A ring closes each end of a permanent-magnet rotor and lets the rotor be balanced by adding weight.

- Shaft seat: 12.04 mm diameter, with a straight knurl; the ring is pressed on and must stay tight 80 °C above room temperature
- Axial space at the front end: 3 mm between a shaft collar and the rotor core
- Core beside it: 23.8 mm diameter; magnets and their band reach 30.2 mm
- The stator, bore 31 mm, is lowered over the finished rotor. The magnets pull it sideways, and it must not strike them or their band.
- Iron at the magnets' ends would short their field
- Up to 5,000 rpm
- Two in each motor, 10,000 a year

Aluminium leaves the magnets' field alone, and 6061-T6 turns cleanly from bar. It grows more than steel: over 12 mm and 80 °C the difference is 12 × 11e-6 × 80 = 0.011 mm. The bore is reamed to 12 mm, so 0.029 mm of the 0.04 mm press on the shaft is left when hot, and the knurl's ridges still bite in the bore.

The ring is 3 mm thick and fills the space between collar and core. Its outside is 30.2 mm, level with the magnet band, so a stator pulled to one side rides on the ring as it comes over the end. A 0.6 mm chamfer leads it on. Another, of 0.3 mm, starts the ring on the shaft.

The ring alone doesn't keep the stator off the band. Both are 30.2 mm, and the ring's edge is chamfered on the core's side too, which leaves the band's square end bare; a stator that is pulled aside or tilted strikes it. The gap all round is (31 − 30.2) / 2 = 0.4 mm. So the stator is lowered in a jig: a centre on a rod through the stator's bore holds the shaft's rear end, and a slide keeps the whole bore within 0.2 mm of the shaft's axis on the way down. That leaves 0.4 − 0.2 = 0.2 mm between stator and band. Assembly is asked for this jig, and no stator goes on without it.

Eight 3 mm holes on a 10.5 mm radius take balancing putty wherever the rotor is light. The metal round each hole holds the putty against spin, which a dab on the flat face would not have.

The model, in FreeCAD:

```python
"""Balance ring. As large as the banded magnets, it meets the stator first; a jig keeps the stator off them. Its holes take the balancing putty."""

import math

import FreeCAD as App
import Part
from FreeCAD import Vector

CORE_BORE = 12
BALANCE_T, BALANCE_LEAD, BALANCE_HOLE, BALANCE_HOLE_R = 3, 0.6, 3, 10.5
POLES = 8
ROTOR_D = 30
BAND_T = 0.1
BALANCE_D = ROTOR_D + 2 * BAND_T

ring = Part.makeCylinder(BALANCE_D / 2, BALANCE_T)
rims = [e for e in ring.Edges if isinstance(e.Curve, Part.Circle)]
ring = ring.makeChamfer(BALANCE_LEAD, rims)

ring = ring.cut(Part.makeCylinder(CORE_BORE / 2, BALANCE_T + 2, Vector(0, 0, -1)))
bore_edges = [
    e for e in ring.Edges
    if isinstance(e.Curve, Part.Circle) and abs(e.Curve.Radius - CORE_BORE / 2) < 1e-4
]
ring = ring.makeChamfer(0.3, bore_edges)

holes = []
for i in range(POLES):
    a = 2 * math.pi * i / POLES
    base = Vector(BALANCE_HOLE_R * math.cos(a), BALANCE_HOLE_R * math.sin(a), -1)
    holes.append(Part.makeCylinder(BALANCE_HOLE / 2, BALANCE_T + 2, base))
ring = ring.cut(holes)

result = ring
Part.show(result)
```
